Between a saw head and its arm there are two parallel steel plates, facing each other 80 mm apart. Join them with a welded spacer.

Take the spacer's axis as datum, with positions given as across, then up the saw's row. The head's plate reaches only from -30 to 31 mm across. On it, two M10 bolt heads face you at (0, 78) and (0, -78); their socket is 22 mm across. On the arm's plate, four M8 nuts face you at (28, 76), (-42, 67), (47, -79) and (-23, -88), with an 18 mm socket. All must stay reachable.

A branch can push the saw across the row with 800 N, up to 800 mm from your axis and 150 mm from the arm's plate, on the saw's side. The saw vibrates all day in wet chips. One per machine, 200 machines a year.

Twist rules here: 800 N at 800 mm is 640 Nm about the spacer's axis. A closed tube handles that easily. In a 50 x 120 mm box with 4 mm walls, the shear stress is 640 Nm / (2 x 5,336 mm² x 4 mm) = 15 MPa. Slit open, the same section would see about 370 MPa and fail. Bending adds 120 Nm, or about 5.6 MPa across the narrow side. The low figures suit a welded part that vibrates.

The outline leaves room for the spanners. With its long side up the row, the box ends 18 mm from the M10 bolts' centres, and a socket needs 11. The nearest M8 nut is 16 mm from a corner, and its socket needs 9.

It is standard S355 hollow section, sawn square to 80 mm, with no holes. Both ends are welded all round, which also keeps water out; the head's plate leaves 5 mm beside the box for a 4 mm fillet.

CAD program (FreeCAD, mm):

```python
"""Bracket box."""

import FreeCAD as App
import Part
from FreeCAD import Vector

BRACKET_FACE = 64
BRACKET_T = 8
HEAD_PIVOT = (167, -180, 275)
PROFILE = 25
PROFILE_Z = 80
CLAMP_T = 10


def rounded_box(w, h, r, length):
    box = Part.makeBox(w, h, length, Vector(-w / 2, -h / 2, 0))
    upright = [e for e in box.Edges if abs(e.CenterOfMass.z - length / 2) < 1e-6]
    return box.makeFillet(r, upright)


def box_tube(w, h, wall, length):
    """Cold-formed hollow section along z, with corners of twice the wall."""
    outer = rounded_box(w, h, 2 * wall, length)
    inner = rounded_box(w - 2 * wall, h - 2 * wall, wall, length)
    return outer.cut(inner)


BRACKET_BOX_Z = (PROFILE_Z + PROFILE + CLAMP_T, HEAD_PIVOT[2] - BRACKET_FACE - 2 * BRACKET_T)

result = box_tube(50, 120, 4, BRACKET_BOX_Z[1] - BRACKET_BOX_Z[0])
Part.show(result)
```
